A robot vacuum's wheel hangs on an arm that is also the tub of its gearbox. Datum: the output axis, at the inside of the tub's floor; x runs toward the motor, y up, z outboard. On the standing robot x rises 6 degrees toward the motor, so y leans as much from plumb. Sizes in mm.
- Output: ball bearing 8 x 16 x 5, between z -5 and 0. The last gear is 28.3 across.
- Three gear pins of 2 mm stand at x 18.4, 36 and 50.4.
- Motor: shaft at x 60.9, can 24.4 across on the inboard side, centring boss 6.4, two M2.5 screws at y ±8.5.
- A cover closes the tub at z 10. It holds the pins' far ends.
- The arm swings 25 degrees on a 4 mm pin at (62, -18.5), between walls at z -41 and 14.8. The cover carries the pin's outboard end.
- A spring hooks on at (75, 25.3), z 8.5, and pulls 9 N toward the wheel.
- The tyre, radius 33, turns between z -21 and -3.
- Loads: 0.9 N m peak at the output, 18 N on the wheel.
- 30,000 a year, in dust and hair.

Gear centres have to hold while 0.9 N m passes through, so I mould the arm in glass-filled nylon rather than ABS. The tub is pear-shaped, 17.5 mm in radius at the output and 14.3 at the motor, with 2 mm walls that follow the gears.

The bearing sits in a boss under the floor, inside the wheel, which keeps the wheel's load close to it. Each gear pin is pressed into a low boss and a blind hole, 2.5 mm deep in all, so no grease gets out there.

The pivot sleeve runs under the motor to z -40.5, nearly the full width between the walls. With the cover's bearing at the other end, the pin guides the arm over 55 mm. The long bore needs draft: it is 4.2 mm at the inboard end and opens to about 5.2 at the cover. The sleeve tapers with it, so its wall stays near 1.6 mm.

The spring's lever is a flat blade, 3 mm thick, that rises from the tub's rim.

The part in CadQuery (millimetres):

```python
"""Right wheel arm."""

import math
from itertools import accumulate
import cadquery as cq

WALL = 2
DRAFT = 0.6  # degrees
ROOT = 1
SMALL_PILOT = 1.75
SMALL_BOSS = 4.6
TRAIN = [(0.5, 12, 30), (0.6, 12, 36), (0.8, 12, 32), (0.8, 12, 34)]  # wheels and side brush, 56.7 : 1
BOX_H = 10
GEAR_PIN_SEAT = 1.98
PIN_DEPTH = 1
PIN_BOSS, PIN_BOSS_H = 4.4, 1.5
GEAR_GATES = (2.4, 3.4, 2.4)
BOX_R = (17.5, 14.3)  # at the output, at the motor
BOX_SCREWS = [(11, 14.5), (11, -14.5), (46, 11.8), (46, -11.8)]
BEARING_688 = (8, 16, 5)
SEAT_LAND, SEAT_TIGHT = 2.8, 0.09  # the part of a bearing's seat that has no draft, and its interference
CASE_BOSS = 20
MOTOR_SCREW_Y = 8.5
WHEEL_R = 33
ARM_TILT = 6
ARM_PIVOT, PIVOT_PIN, PIVOT_ENDS = (62, -18.5), (4, 60), (-40.5, 14.5)
LEVER_Y = (-75, -69)
SPRING_Z = 66


def polar(r, angle, at=(0, 0)):
    return at[0] + r * math.cos(math.radians(angle)), at[1] + r * math.sin(math.radians(angle))


def turn(point, angle, about=(0, 0)):
    x, y = point[0] - about[0], point[1] - about[1]
    return polar(math.hypot(x, y), math.degrees(math.atan2(y, x)) + angle, about)


def lean(height, angle=DRAFT):
    return height * math.tan(math.radians(angle))


def level(z):
    return cq.Workplane("XY", origin=(0, 0, z))


def pear(r0, r1, length, z):
    """The line round two circles that lie along x."""
    a = math.degrees(math.acos((r0 - r1) / length))
    return (
        level(z)
        .moveTo(*polar(r0, a))
        .threePointArc((-r0, 0), polar(r0, -a))
        .lineTo(*polar(r1, -a, (length, 0)))
        .threePointArc((length + r1, 0), polar(r1, a, (length, 0)))
        .close()
    )


def turned(*profile, at=(0, 0)):
    """The profile (r, z) revolved about an upright axis."""
    return (
        cq.Workplane("XZ")
        .polyline(profile)
        .close()
        .revolve(360, (0, 0, 0), (0, 1, 0))
        .translate((at[0], at[1], 0))
    )


def pilot(at, z0, z1, d):
    """A screw's pilot hole from z0 to z1, with its lead-in."""
    way, taper = math.copysign(0.4, z1 - z0), lean(abs(z1 - z0)) / 2
    return turned((0, z0), (d / 2 + 0.4, z0), (d / 2 + taper, z0 + way), (d / 2 - taper, z1), (0, z1), at=at)


def press_bore(at, d, z0, z1, lead=0.25):
    """A bore from its mouth at z0 to z1, with a lead-in."""
    return turned((0, z0), (d / 2 + lead, z0), (d / 2, z0 + math.copysign(lead, z1 - z0)), (d / 2, z1), (0, z1), at=at)


def bearing_seat(mouth, way):
    """What is cut for a bearing 688 that is pressed in along z, up to a lip."""
    seat, width = (BEARING_688[1] - SEAT_TIGHT) / 2, BEARING_688[2]
    return turned(*[(r, mouth + way * depth) for r, depth in [(0, 0), (seat + 0.4, 0), (seat + 0.06, 0.4), (seat, width - SEAT_LAND), (seat, width), (6.6, width), (6.6, 8), (0, 8)]])


def axes(train):
    """Where a train's shafts lie along its gearbox, from the motor's to the output's at 0."""
    return [*accumulate((m * (a + b) / 2 for m, a, b in reversed(train)), initial=0)][::-1]


def to_arm(y, z):
    """A point of the standing robot (y aft of the axle, z above the floor) as (x, y) of the arm, which rises 6 degrees toward the motor."""
    return turn((-y, z - WHEEL_R), -ARM_TILT)


SHAFTS = axes(TRAIN)
MOTOR_X = SHAFTS[0]


def gate_groove(x, r, z, way):
    """A ring in a floor or cover, in which the vestige of a gear's gate runs free."""
    return turned((r - 0.8, z), (r + 0.8, z), (r + 0.65, z + way * 0.5), (r - 0.65, z + way * 0.5), at=(x, 0))


def gear_case():
    """The tub that the wheel arms and the side brush share: bearing pocket, pin holes and screw bosses."""
    room = (
        pear(BOX_R[0] - WALL, BOX_R[1] - WALL, MOTOR_X, BOX_H)
        .extrude(-BOX_H, taper=DRAFT)
        .faces("<Z")
        .edges()
        .fillet(ROOT)
    )
    case = (
        pear(*BOX_R, MOTOR_X, BOX_H)
        .extrude(-BOX_H - WALL, taper=DRAFT)
        .cut(room)
        .cut(gate_groove(SHAFTS[2], GEAR_GATES[1], 0, -1))
    )
    for at in BOX_SCREWS:
        case = case.union(level(0).center(*at).circle(SMALL_BOSS / 2).extrude(BOX_H, taper=DRAFT))

    boss_h = BEARING_688[2] + 1.5 - WALL
    reach = CASE_BOSS / 2 + 0.5
    case = (
        case.union(level(-WALL).circle(CASE_BOSS / 2).extrude(-boss_h, taper=DRAFT))
        .edges(cq.selectors.BoxSelector((-reach, -reach, -WALL - 0.1), (reach, reach, -WALL + 0.1), boundingbox=True))
        .fillet(ROOT)
        .cut(bearing_seat(0, -1))
    )
    for at in BOX_SCREWS:
        case = case.cut(pilot(at, BOX_H, 2, SMALL_PILOT))
    for x in SHAFTS[1:-1]:
        case = case.union(level(0).center(x, 0).circle(PIN_BOSS / 2).extrude(PIN_BOSS_H))
        case = case.cut(press_bore((x, 0), GEAR_PIN_SEAT, PIN_BOSS_H, -PIN_DEPTH))
    return case


def pivot_bore():
    r, z0 = PIVOT_PIN[0] / 2 + 0.1, PIVOT_ENDS[0]
    return turned((0, z0), (r, z0), (r + lean(BOX_H - z0, 0.55), BOX_H), (0, BOX_H), at=ARM_PIVOT)


def make_right_arm():
    """Swing arm and gearbox in one: pivot sleeve under the motor, spring lever above it."""
    corners = [to_arm(y, z) for y, z in
               [(LEVER_Y[0], 42), (LEVER_Y[0], SPRING_Z + 4), (LEVER_Y[1], SPRING_Z + 4), (LEVER_Y[1], 50), (LEVER_Y[0] + 1.2, 42)]]
    lever = (
        level(BOX_H - 3)
        .polyline(corners)
        .close()
        .extrude(3)
        .edges(cq.selectors.NearestToPointSelector((*corners[1], BOX_H - 1.5)))
        .fillet(2)
    )
    sleeve = level(BOX_H).center(*ARM_PIVOT).circle(8.4 / 2).extrude(PIVOT_ENDS[0] - BOX_H, taper=DRAFT)
    web = level(BOX_H).center(ARM_PIVOT[0], -14.5).rect(4, 3).extrude(-BOX_H - WALL, taper=DRAFT)
    spring_hole = level(0).center(*to_arm(sum(LEVER_Y) / 2, SPRING_Z)).circle(2.2 / 2).extrude(BOX_H)
    motor_hole = level(-WALL).center(MOTOR_X, 0).circle(6.6 / 2).extrude(WALL)
    motor_screws = (
        level(-WALL)
        .pushPoints([(MOTOR_X, MOTOR_SCREW_Y), (MOTOR_X, -MOTOR_SCREW_Y)])
        .circle(2.8 / 2)
        .extrude(WALL)
    )
    return (
        gear_case()
        .union(sleeve)
        .union(web)
        .union(lever)
        .cut(spring_hole)
        .cut(pivot_bore())
        .cut(motor_hole)
        .cut(motor_screws)
    )


result = make_right_arm()
```
